This is the right half of a robot's lower body cover, 1,500 a year, in a hospital where it is wiped down. From the floor and the robot's upright axis: it starts at 250.3 mm on a base 272 mm in half width, narrows to a waist 414 mm long and 386 mm wide at 570 mm, and ends under a band whose edge falls from 706 mm behind to 574 mm in front. The left half meets it at the centre plane with a 1.7 mm tongue, 5 mm long, and with lugs drilled for M4, 233 mm ahead and behind, their tops at 298 mm. A shelf at 612 mm has M5 threads 172 mm out, 25 mm behind and 45 mm ahead of the axis. A locked door fills the back from 308 to 661 mm; its lock's cam needs a catch at 657 mm. A 16 mm hose leaves through the rear seam at 281 mm. A strip covers the front seam; behind it the two halves together leave an opening 64 mm wide and 18 mm high for a camera's view, centred at 556 mm, and one 11 mm wide and 102 mm high for a light bar's lamp, centred at 416 mm.

Everything inside this cover points sideways, toward the centre plane, so I draw the mould sideways too. ABS with a 3.6 mm wall gives a stiff skin that wipes clean.

At the seam the wall thins to an outer lip of 1.7 mm, with a pocket 5.3 mm deep behind it for the other half's tongue. The upper edge and the door opening get inner lips, 5 and 7 mm wide, for band and door to lie on.

Two 3 mm tabs rest on the shelf. Their screw holes are slots, open toward the centre, because a closed upright hole wouldn't leave a sideways mould. The lugs reach 7 mm across the seam and lie on top of the left half's; their 4.5 mm holes do have to be closed, so they are drilled in a jig. A rib at 657 mm catches the lock's cam, and a half-round notch in the seam lets the hose out.

The part in CadQuery (millimetres):

```python
"""Lower shell right."""

import math
import cadquery as cq

FULLNESS = 0.69  # length of the arcs' handles
WALL, LIP, LAP, SEAM = 3.6, 1.7, 5, 0.3  # cover wall, its half-lap lip, that lip's length, and the gap at a seam
BOND = 0.1  # glue line
SKIRT_TOP = 82
BASE_TOP = 250
BASE_HALF = 275
BASE_TOP_HALF = 272
WAIST_Z, WAIST_X, WAIST_Y = 570, 207, 193
LEAN_X, LEAN_Y = 0.048, 0.044  # the body narrows by so much for each mm of height
FLARE_Z, FLARE_HALF, FLARE_FADE, FLARE_BLEND = 268, 270, 65, 3  # where the flare meets the base, the height over which it dies away, and its rounding
BAND_LOW = [(-230, 712), (-110, 692), (-20, 671), (75, 638), (150, 599), (185, 581), (230, 568)]  # lower edge of the black band, as (x, z)
DOOR = [(-42, 313), (-53, 638), (-300, 676), (-300, 307)]  # corners, as (x, z)
DOOR_R = 30
DOOR_LAP = 7
DOOR_LOCK_Z = 626
BAR_Z = 416
BAR_W = 10
BAR_H = 100
CAMERA_Z = 556
HOOD_W = 76
HOOD_H = 28
DECK_Z = 249
PLATE_T = 5
DECK_TOP = DECK_Z + PLATE_T
LID_TOP = DECK_TOP + WALL
CRADLE_H = 14
SHELF_TOP = 612
TAB_X, TAB_Y = (-25, 45), 172
WELL_FLOOR = 3
LUG_X, LUG_Z, LUG_T, LUG_REACH = 233, 298, 2.2, 7  # a screw in front and one behind join the lower shells' lugs
LUGS = [(LUG_X, 0), (-LUG_X, 0)]
TANK_WALL = 4
TANK_Z = LID_TOP + CRADLE_H
DRAIN_BORE = 10
DRAIN_HOSE_D = 16
DRAIN_Z = TANK_Z + TANK_WALL + DRAIN_BORE / 2
CLEAR = {4: 4.5, 5: 5.5}
LOCK_GRIP = 16.2
LOCK_PLAY = 0.4
FAR = 400  # beyond every cover


def tan(degrees):
    return math.tan(math.radians(degrees))


def slab(x=(-FAR, FAR), y=(-FAR, FAR), z=(-FAR, 1300)):
    return cq.Workplane("XY", origin=(x[0], y[0], z[0])).box(x[1] - x[0], y[1] - y[0], z[1] - z[0], centered=False)


def section(a, b, z):
    """A rounded square, 2a long and 2b wide."""
    quarter = [(a, 0), (a, FULLNESS * b), (FULLNESS * a, b), (0, b)]
    arcs = [
        cq.Edge.makeBezier([cq.Vector(sx * x, sy * y, z) for x, y in quarter[::sx * sy]])
        for sx, sy in ((1, 1), (-1, 1), (-1, -1), (1, -1))
    ]
    return cq.Wire.assembleEdges(arcs)


def lofted(*rows):
    """A solid through level sections (z, half length, half width)."""
    return cq.Workplane(obj=cq.Solid.makeLoft([section(a, b, z) for z, a, b in rows], len(rows) == 2))


def drafted_rib(start, width, height, length, draft=0.55):
    """A rib along y, centred on its start, that widens by its draft."""
    spread = 2 * length * tan(draft)
    return (
        cq.Workplane(cq.Plane(origin=start, xDir=(1, 0, 0), normal=(0, 1, 0)))
        .rect(width, height)
        .workplane(offset=length)
        .rect(width + spread, height + spread)
        .loft(ruled=True)
    )


def cone_row(z, inset=0):
    return z, WAIST_X - LEAN_X * (z - WAIST_Z) - inset, WAIST_Y - LEAN_Y * (z - WAIST_Z) - inset


def flare_halves(z):
    """Half length and half width of the flared body, which rounds off into the base."""
    fade = math.exp((FLARE_Z - z) / FLARE_FADE) * max(1 - ((z - FLARE_Z) / (WAIST_Z - FLARE_Z)) ** 2, 0)
    flare = [half + (FLARE_HALF - foot) * fade for half, foot in zip(cone_row(z)[1:], cone_row(FLARE_Z)[1:])]
    return [-FLARE_BLEND * math.log(math.exp(-half / FLARE_BLEND) + math.exp(-base_half(z) / FLARE_BLEND)) for half in flare]


def flare_row(z, inset=0):
    """The body's section at z, moved inward square to the skin."""
    lean = math.atan(flare_halves(z - 0.5)[0] - flare_halves(z + 0.5)[0])
    a, b = flare_halves(z)
    return z - inset * math.sin(lean), a - inset * math.cos(lean), b - inset * math.cos(lean)


def base_half(z):
    return BASE_HALF + (BASE_TOP_HALF - BASE_HALF) * (z - SKIRT_TOP) / (BASE_TOP - SKIRT_TOP)


def upper_skin(inset):
    return lofted(cone_row(480, inset), cone_row(1100, inset))


def lower_skin(inset):
    return lofted(*[flare_row(z, inset) for z in (200, 222, 238, 249, 257, 264, 271, 279, 289, 302, 320, 344, 374, 412, 458, 512, 572, 640, 715, 790)])


def below(rise=0):
    """All that lies under the low edge of the band."""
    points = [(x, z + rise) for x, z in BAND_LOW]
    return (
        cq.Workplane("XZ", origin=(0, FAR, 0))
        .spline(points)
        .lineTo(FAR, points[-1][1])
        .lineTo(FAR, 0)
        .lineTo(-FAR, 0)
        .lineTo(-FAR, points[0][1])
        .close()
        .extrude(2 * FAR)
    )


DOOR_LOCK_X = 0.9 - cone_row(DOOR_LOCK_Z)[1]  # seat, sunk just under the skin


def door_outline(grow=0):
    outline = cq.Workplane("XZ", origin=(0, FAR, 0)).polyline(DOOR).close()
    if grow:
        outline = outline.offset2D(grow, "intersection")
    return outline.extrude(2 * FAR).edges("|Y").fillet(DOOR_R + grow)


def front_window(z, width, height, radius):
    return cq.Workplane("YZ", origin=(0, 0, z)).rect(width, height).extrude(FAR).edges("|X").fillet(radius)


def shelf_tab(x):
    """Lies on the shelf, under a screw."""
    tip, draft = TAB_Y - 8, 0.55
    slot = (
        cq.Workplane("XY", origin=(x, tip, SHELF_TOP - 5))
        .slot2D(2 * (TAB_Y - tip) + CLEAR[5], CLEAR[5], 90)
        .extrude(10)
    )
    return (
        drafted_rib((x, tip, SHELF_TOP + WELL_FLOOR / 2), 22, WELL_FLOOR - 2 * 12 * tan(draft), 40, draft)
        .cut(slot)
        .intersect(upper_skin(WALL / 2))
    )


def door_keeper():
    """The rib that the lock's cam turns behind."""
    return drafted_rib((DOOR_LOCK_X + LOCK_GRIP - LOCK_PLAY - 30 / 2, -LAP, DOOR_LOCK_Z + 31.5), 30, 2.2, 100)


def hose_port():
    """A notch in the rear seam, for the drain hose."""
    r = DRAIN_HOSE_D / 2 + 0.5
    return (
        cq.Workplane("YZ", origin=(-LUG_X, 0, DRAIN_Z))
        .circle(r)
        .extrude(-60)
        .union(slab((-LUG_X - 60, -LUG_X), (-2 * r, 0), (DRAIN_Z - r, DRAIN_Z + r)))
    )


def seam_lug(x):
    """A rib that reaches across the seam."""
    draft, width = 0.55, 40
    start = (x + math.copysign(width / 2 - LUG_REACH, x), -LUG_REACH, LUG_Z + LUG_T / 2)
    return (
        drafted_rib(start, width, LUG_T - 2 * LUG_REACH * tan(draft), 160, draft)
        .intersect(lower_skin(WALL - 0.6))
        .cut(slab(y=(-FAR, LAP + SEAM)).cut(lower_skin(WALL + SEAM)))
    )


def lower_half():
    """Two halves, so that tabs and keeper leave the mould. The tongue of one lies in the other's rebate, and two screws join their lugs"""
    foot = (BASE_TOP + SEAM, 800)
    shell = (
        lower_skin(0)
        .intersect(below(-BOND))
        .cut(door_outline())
        .cut(slab(y=(-FAR, BOND / 2)))
        .union(lower_skin(WALL - LIP).intersect(below(LAP)))  # lips behind the band and the door
        .intersect(slab(y=(-LAP, FAR), z=foot))
        .cut(lower_skin(LIP).intersect(slab(y=(-FAR, LAP + SEAM))))
        .cut(lower_skin(WALL).cut(door_keeper()))
        .cut(door_outline(-DOOR_LAP))
        # behind the front strip: the camera's view and the light bar's lamp
        .cut(front_window(CAMERA_Z, HOOD_W - 12, HOOD_H - 10, 3))
        .cut(front_window(BAR_Z, BAR_W + 1, BAR_H + 2, 0.5))
        .cut(hose_port())
    )
    for x in TAB_X:
        shell = shell.union(shelf_tab(x))
    for x, _ in LUGS:
        shell = shell.union(seam_lug(x))
    screws = (
        cq.Workplane("XY", origin=(0, 0, LUG_Z - 3 * LUG_T / 2))
        .pushPoints(LUGS)
        .circle(CLEAR[4] / 2)
        .extrude(3 * LUG_T)
    )
    return shell.cut(screws)


result = lower_half().mirror("XZ")
```
